The snap mechanism of a hand-worked switch hangs between two parallel plates, fixed inside the front of the case. Both plates should be the same piece; three switches make 3,000 a year.

Origin on the crossbar's axis, y up, z outwards, in mm:

- Two stays, 10 thick with 4.9 ends, tie the plates at (±34, 26).
- The toggle's pivot has a 4.9 end at (−2, 33).
- The upper links' pivot has a 4.9 end at (0, 73).
- The case's inner face lies at z = 34.5, with an opening to y = ±31 and end walls at ±39.9. The plate must bear on this face.
- The crossbar, up to 32 across, turns below.
- Toggle lever and case leave 3.2 for the plate and any fixings outside it.
- Worst load: 200 N on the handle with welded contacts puts up to 1.7 kN along y on the upper links' pivots, shared by the two plates.

A flat plate with a wide foot and a tapering tower reaches all four points. It is laser cut from 2 mm S355, which leaves 1.2 mm of the 3.2 mm for rivet heads and clearance.

The foot is 79 mm long. Its shoulders lie against the case's inner face from y = 31 to 37.5 at both ends, so a closing blow passes into the case over a wide base. Its lower edge at z = 19 clears the crossbar by 3 mm.

The tower goes out through the case's opening. Bending is greatest at its root and fades towards the upper pivot, so it narrows from 36 mm to 14 mm. With 850 N on each plate the root sees 850 × 38.5 / (2 × 36² / 6) = 76 MPa.

The four 5 mm holes are reamed, because they set how the links line up. Pivots and stays are riveted into them. The plate is zinc plated.

The model, in CadQuery:

```python
"""Frame plate."""

import cadquery as cq

SIDES = (-1, 1)
SPLIT = 37.5
FLOOR_T = 3
LINK_PIVOT = (0, 73)
TOGGLE_PIVOT = (-2, 33)
FRAME_T, FRAME_RIM, FRAME_TOWER, FRAME_END = 2, 7, 18, 39.5
STAYS = [(s * 34, 26) for s in SIDES]
RIVET_D = 5


def make_frame_plate():
    """From the crossbar's axis, x runs up (the brief's y) and y outwards (its z). The shoulders bear on the inside of the case's front."""
    foot, shoulder = STAYS[0][1] - FRAME_RIM, SPLIT - FLOOR_T
    side = [(FRAME_END, foot, 5), (FRAME_END, shoulder, 2), (FRAME_TOWER, shoulder, 3), (FRAME_RIM, LINK_PIVOT[1] + FRAME_RIM, 5)]
    corners = side + [(-x, y, r) for x, y, r in side[::-1]]
    plate = cq.Workplane("XY").polyline([(x, y) for x, y, _ in corners]).close().extrude(FRAME_T)
    for x, y, radius in corners:
        corner = cq.selectors.NearestToPointSelector((x, y, FRAME_T / 2))
        plate = plate.edges("|Z").edges(corner).fillet(radius)
    return (
        plate.faces(">Z")
        .workplane(origin=(0, 0, 0))
        .pushPoints([LINK_PIVOT, TOGGLE_PIVOT, *STAYS])
        .hole(RIVET_D)
    )


result = make_frame_plate()
```
